An air cylinder rocks the door arm of our load port. The rod moves in a straight line, but the arm's pin moves on an arc, so a rod end is needed that allows for the difference.

The rod is 16 mm thick, with an M8 thread 16 mm deep in its end. Measured from that end face with the door shut, the pin's axis crosses the rod's axis at 56.5 mm. Over the 12 mm stroke the pin rises by 1.8 mm. It carries an acetal shoe, 55 mm long: a 16 mm round with two flats 14 mm apart. The flats stand square to the rod and must slide up and down in the rod end, so that no metal rubs on metal. The arm's side bars stand 56 mm apart.

The rod pulls with up to 633 N and pushes with 440 N. A spanner must be able to hold the part while the rod is screwed on. It works in the wafers' air, is wiped with alcohol, and we need 400 a year.

The shoe needs a window, not a round eye. It is 14.1 mm long in the rod's direction, which gives the flats 0.1 mm of play, and 20.5 mm high. That leaves 2.25 mm above the shoe for a rise of 1.8 mm.

The part is turned from 303 stainless bar, which needs no coating in the wafers' air. An M8 stud, 12 mm long, screws into the rod. The neck is 16 mm like the rod, and the head widens to 30 mm to take the window. Two flats, 17 mm across, are milled on the head for the spanner, and then the window is cut through them. At the flats the round head is 24.7 mm high, so the window's 20.5 mm leave a wall of 2.1 mm above and below, which grows to 4.75 mm in the middle. A 26 mm head would be only 19.7 mm high there: the window would break out above and below, and the walls would run out to four knife edges, which can cut a hand that wipes the part. The edges left on the head are square or blunter, and deburring is enough for them. Of the flats, a strip 6.95 mm wide is left at each end of the window; with the shoe in, the spanner holds the one at the nose. For its sake the nose ends 14 mm beyond the pin's axis: at 10.5 mm the strip would be only 3.45 mm wide, half the height of an M8 nut.

Pulling is the harder case, because the shoe then bears on the 6.95 mm wall at the nose. Taken as a beam resting freely over the window's 20.5 mm, it sees 633 x 20.5/4/136.9 = 24 MPa. Its ends are in fact held by the head, so the true figure is lower. 303 bears that as supplied.

CAD program (build123d, mm):

```python
"""Door knuckle. z = 0 is the rod's end face, z runs along the rod toward the pin, and the window's height lies along x."""

from build123d import *

SIDES = (-1, 1)
PITCH = {2: 0.4, 2.5: 0.45, 3: 0.5, 4: 0.7, 5: 0.8, 6: 1, 8: 1.25}
RELIEF_W = {0.5: 1.1, 0.7: 1.6, 0.8: 1.6, 1: 2, 1.25: 2.5}  # by pitch
PLATE_FRONT = 16
PIVOT_X, PIVOT_Z = -28, 647
PIVOT = Pos(PIVOT_X, 0, PIVOT_Z)
ARM_HALF = 40
ARM_BAR = 12
TAIL_PIN = (4.5, -72)
TAIL_PIN_AT = PIVOT * Pos(TAIL_PIN[0], 0, TAIL_PIN[1])
SHOE_D = 16
SHOE_FLATS = 14
SHOE_L = 2 * (ARM_HALF - ARM_BAR) - 1
LIFT_GUIDE_H = 24
CARRIAGE_T = 12
CARRIAGE_X = PLATE_FRONT + LIFT_GUIDE_H + CARRIAGE_T
SWING_THREAD, SWING_REACH = 8, 19  # the cylinder rod's thread, and how far the rod stands out with the door shut


def rect(u, v, radius=0, mode=Mode.ADD):
    """In a sketch: the rectangle between the two values of u and of v."""
    with Locations((sum(u) / 2, sum(v) / 2)):
        if radius:
            RectangleRounded(abs(u[1] - u[0]), abs(v[1] - v[0]), radius, mode=mode)
        else:
            Rectangle(abs(u[1] - u[0]), abs(v[1] - v[0]), mode=mode)


def span(size, middle=0):
    return (middle - size / 2, middle + size / 2)


def block(x, y, z, mode=Mode.ADD):
    with Locations((sum(x) / 2, sum(y) / 2, sum(z) / 2)):
        Box(abs(x[1] - x[0]), abs(y[1] - y[0]), abs(z[1] - z[0]), mode=mode)


def turned(*profile):
    """The solid of revolution about z whose half section runs through (radius, z)."""
    with BuildSketch(Plane.XZ) as section:
        Polygon(*profile, align=None)
    revolve(section.sketch, Axis.Z)


def relief(size):
    """Diameter and width of the groove in which an outside thread runs out."""
    d, pitch = size if isinstance(size, tuple) else (size, PITCH[size])
    return round(d - 1.5 * pitch, 1), RELIEF_W[pitch]


def stud(size, length, shoulder=0):
    """Half section of a threaded stud under a shoulder, from the axis at its tip: chamfer, thread and relief."""
    r, (neck, width), tip = (size[0] if isinstance(size, tuple) else size) / 2, relief(size), shoulder - length
    return [(0, tip), (neck / 2, tip), (r, tip + r - neck / 2), (r, shoulder - width), (neck / 2, shoulder - width), (neck / 2, shoulder)]


def stud_length(thread):
    return 1.5 * thread


def knuckle(root, eye, head, flats, nose, neck, neck_l):
    """A rod end, from the half section of its root on."""
    turned(*root, (neck / 2, 0), (neck / 2, neck_l), (head / 2, neck_l + (head - neck) / 2), (head / 2, eye + nose - 1), (head / 2 - 1, eye + nose), (0, eye + nose))
    for side in SIDES:  # the eye's cheeks take a spanner
        block(span(head), (side * flats / 2, side * head), span(2 * nose, eye), Mode.SUBTRACT)


eye, rise = CARRIAGE_X - SWING_REACH - TAIL_PIN_AT.position.X, 2.25
with BuildPart() as end:
    knuckle(stud(SWING_THREAD, stud_length(SWING_THREAD)), eye, head=30, flats=17, nose=14, neck=16, neck_l=6)  # the flats frame the whole window
    with BuildSketch(Plane.XZ):  # the shoe rises and falls in it as the arm rocks
        rect(span(SHOE_D + 2 * rise), span(SHOE_FLATS + 0.1, eye), 3.5)
    extrude(amount=SHOE_L / 2, both=True, mode=Mode.SUBTRACT)

result = end.part
```
